This is the front half of a round robot's side wall; it meets furniture at 0.29 m/s with 3.3 kg behind it, and moves 4 mm back, or 2.5 mm back and 3 mm sideways, to trip two switches. From the robot's centre and the floor, the body's radius is 167.5 mm, the fixed nose behind has a radius of about 151 mm, a top disc of radius 155 mm has its underside at z 73.5, the chassis floor's top is at z 22, and a lower strip joins at z 21 with six 2.2 mm screws at radius 163.4 mm, 18, 51 and 86 degrees to each side. Springs of 6 mm bear at x 160.7, y ±30, z 42; the switch levers wait at radius 156 mm, 27 degrees to each side, each beside a fixed stop; two sensors need upright 14 x 31 mm windows at z 45.5, straight ahead and 77 degrees to the right. We need 100,000 a year and allow a radius of 172 mm.

Repeated knocks call for a tough shell, so this is a 3 mm PC-ABS moulding from z 21 to 73.3. A band 0.7 mm proud, about 9 mm high and reaching 69 degrees to each side, takes the rubbing in place of the visible wall.

The top edge slopes down to a lip at radius 155.5 mm. Pushed back 4 mm, it passes under the top disc with about 0.7 mm to spare.

Inside, two ribs stand at each switch: one presses the lever, the other meets a chassis stop, so the switch doesn't take the blow. The ribs end 0.2 mm above the chassis floor and carry the bumper on it. Pegs of 4.8 mm centre the springs, and 5 mm bosses take the strip's screws.

The windows taper by 14 degrees, which seats their panes. Windows and pegs face across the mould's opening, and the bosses would lock the core in, so all three need slides. The band runs out at z 29.8, just under the front window's foot at z 30, so that the window's slide draws out cleanly. The window is cut only out to radius 167.5 mm, and a band 1 mm higher would leave a lip about 0.7 mm high and up to 0.55 mm thick in front of its foot, which would lock the slide.

CAD program (build123d, mm):

```python
"""Bumper."""

import math
from build123d import *

def polar(r, angle, about=(0, 0)):
    return (about[0] + r * math.cos(math.radians(angle)), about[1] + r * math.sin(math.radians(angle)))


def pair(*points):
    """Each point on the left and on the right."""
    return [(x, side * y) for x, y in points for side in (1, -1)]


SKIN = 3
THIN = 1.6
FLOOR = 3
DRAFT = 0.6
SMALL_BOSS = 4.6
SMALL_PILOT = 1.8
RADIUS = 167.5
RIM = 19
DISC_R = 155
GAP = (-8, 1)  # between shell and bumper
BUMPER_SEAM = 21
BUMPER_TOP = 73.3
STRIP_SCREWS = [polar(163.4, side * angle) for angle in (18, 51, 86) for side in (1, -1)]
STRIP_BOSS_TOP = 30
BUMPER_BAND = (69, 30, 0.7)  # half angle, top and projection; it stays below the front window, whose slide must draw out
BUMPER_RIB_X = 25
SPRING_Y, SPRING_Z, SPRING_X = 30, 42, (148.5, 160.7)
BUMP_ANGLE = 27
FOOT_R = 156
WINDOWS, WINDOW_SIZE, WINDOW_Z, WINDOW_TAPER = (-77, 0), (14, 31), 45.5, 14  # wall sensor; dock receiver


def disc(at, d):
    return Face(Wire.make_circle(d / 2, Plane((*at, 0))))


def discs(points, d):
    return [disc(at, d) for at in points]


def poly(*corners):
    """A face through corners (x, y) or (x, y, radius)."""
    if sum(a[0] * b[1] - b[0] * a[1] for a, b in zip(corners, corners[1:] + corners[:1])) < 0:
        corners = corners[::-1]
    face = Face(Wire.make_polygon([(c[0], c[1], 0) for c in corners]))
    for x, y, radius in (c for c in corners if len(c) == 3 and c[2]):
        face = face.fillet_2d(radius, [face.vertices().sort_by_distance((x, y, 0))[0]])
    return face


def rect(x0, x1, y0, y1, radius=0):
    return poly((x0, y0, radius), (x1, y0, radius), (x1, y1, radius), (x0, y1, radius))


def patch(at, length, width, radius=0):
    return rect(at[0] - length / 2, at[0] + length / 2, at[1] - width / 2, at[1] + width / 2, radius)


def hull(circles, more=0):
    """The belt line round circles (centre, radius)."""
    edges, order = [], []
    for angle in range(360):
        ux, uy = polar(1, angle + 0.5)
        outmost = max(circles, key=lambda c: c[0][0] * ux + c[0][1] * uy + c[1])
        if not order or outmost != order[-1]:
            order.append(outmost)
    order = order[:-1] if order[0] == order[-1] else order
    normals = [math.degrees(math.atan2(b[1] - a[1], b[0] - a[0]) - math.acos((ra - rb) / math.dist(a, b))) for (a, ra), (b, rb) in zip(order, order[1:] + order[:1])]
    for k, (at, r) in enumerate(order):
        start, end, (to, r_to) = normals[k - 1], normals[k], order[(k + 1) % len(order)]
        edges.append(Edge.make_three_point_arc(*[polar(r + more, a, at) for a in (start, start + (end - start) % 360 / 2, end)]))
        edges.append(Edge.make_line(polar(r + more, end, at), polar(r_to + more, end, to)))
    return Face(Wire(edges))


def slot(a, b, width):
    return hull([(a, width / 2), (b, width / 2)])


def listed(shapes):
    return [s for item in shapes for s in listed(item)] if isinstance(shapes, (list, tuple)) else [shapes]


def drawn(sketches, start, end, draft=DRAFT, along="z"):
    """Solids that have the sketches' outline at start and narrow toward end. Along x a sketch is (y, z), along y it is (x, z)."""
    plane, sign = {"z": (Plane.XY, 1), "x": (Plane.YZ, 1), "y": (Plane.XZ, -1)}[along]
    solids = []
    for face in [f for sketch in listed(sketches) for f in sketch.faces()]:
        solid = Solid.extrude(Pos(Z=sign * start) * face, (0, 0, sign * (end - start)))
        if draft:
            sides = [f for f in solid.faces() if abs(f.normal_at().Z) < 0.5]
            solid = solid.draft(sides, Plane((0, 0, sign * start), z_dir=(0, 0, sign * (end - start))), draft)
        solids.append(plane.location * solid)
    return solids


def spun(profile, at=(0, 0)):
    """A profile of (r, z) or (r, z, radius), revolved about an upright axis."""
    return Pos(*at) * Solid.revolve(Plane.XZ.location * poly(*profile), 360, Axis.Z)


def pad(sketches, start, end, draft=DRAFT, along="z"):
    add(drawn(sketches, start, end, draft, along))


def pocket(sketches, start, end, draft=DRAFT, along="z"):
    add(drawn(sketches, start, end, draft, along), mode=Mode.SUBTRACT)


def cored(points, d, mouth, floor, along="z"):
    """Moulded holes, d wide at the mouth."""
    pocket(discs(points, d), mouth, floor, DRAFT, along)


def turn(profile, at=(0, 0), mode=Mode.ADD):
    add(spun(profile, at), mode=mode)


def cut(*solids):
    add(listed(solids), mode=Mode.SUBTRACT)


def keep(*solids):
    add(listed(solids), mode=Mode.INTERSECT)


def at_switches(r0, r1, t0, t1):
    """A rectangle at each bump switch: r runs outward, t toward the flank."""
    return [Rot(Z=side * BUMP_ANGLE) * rect(r0, r1, side * t0, side * t1) for side in (1, -1)]


def bumper_form(t):
    past = bool(t)
    return spun([(0, BUMPER_SEAM - past), (RADIUS - t + past / 100, BUMPER_SEAM - past), (RADIUS - 0.5 - t, BUMPER_TOP - t, 4 - t), (0, BUMPER_TOP - t)])


def window_plan(by=0):
    reach = (WINDOW_SIZE[1] - WINDOW_SIZE[0]) / 2
    return slot((0, -reach), (0, reach), WINDOW_SIZE[0] + 2 * by)


def window_holes():
    return [Rot(Z=angle) * drawn(Pos(0, WINDOW_Z) * window_plan(), RADIUS, RADIUS - 5, WINDOW_TAPER, "x")[0] for angle in WINDOWS]


(angle, band, proud), lip = BUMPER_BAND, DISC_R + 0.5
ribs = [at_switches(FOOT_R, RADIUS, t - THIN / 2, t + THIN / 2) for t in (-5.3, -12)] + [patch(at, THIN, 12) for at in pair((BUMPER_RIB_X, 160.3))]
with BuildPart() as part:
    add(bumper_form(0))
    add(spun([(RADIUS - 1, BUMPER_SEAM), (RADIUS + proud, BUMPER_SEAM), (RADIUS + proud - 0.15, band - 0.8), (RADIUS - 1, band + 0.6)])
        & drawn(rect(polar(RADIUS, angle)[0], 200, -200, 200), BUMPER_SEAM, 80)[0])
    cut(bumper_form(SKIN))
    keep(drawn(rect(GAP[1], 200, -200, 200), BUMPER_SEAM, 80))
    pad(discs(STRIP_SCREWS, SMALL_BOSS + 0.4), STRIP_BOSS_TOP, BUMPER_SEAM)
    add([rib & bumper_form(1) for rib in drawn(ribs, RIM + FLOOR + 0.2, BUMPER_TOP - 1, -DRAFT)])  # they ride on the chassis; at each switch one presses, one stops
    turn([(0, BUMPER_TOP - SKIN), (lip, BUMPER_TOP - SKIN), (lip, BUMPER_TOP - 1.5), (lip + 5.5, BUMPER_TOP), (lip + 5.5, 80), (0, 80)], mode=Mode.SUBTRACT)  # ducks under the disc
    seats = [(side * SPRING_Y, SPRING_Z) for side in (1, -1)]
    pad(discs(seats, 7.4), SPRING_X[1] + 1.8, SPRING_X[1], 3, "x")
    pad(discs(seats, 4.8), SPRING_X[1] + 0.5, SPRING_X[1] - 2.5, 5, "x")
    cored(STRIP_SCREWS, SMALL_PILOT, BUMPER_SEAM, STRIP_BOSS_TOP - 1.5)
    cut(window_holes())

result = part.part
```
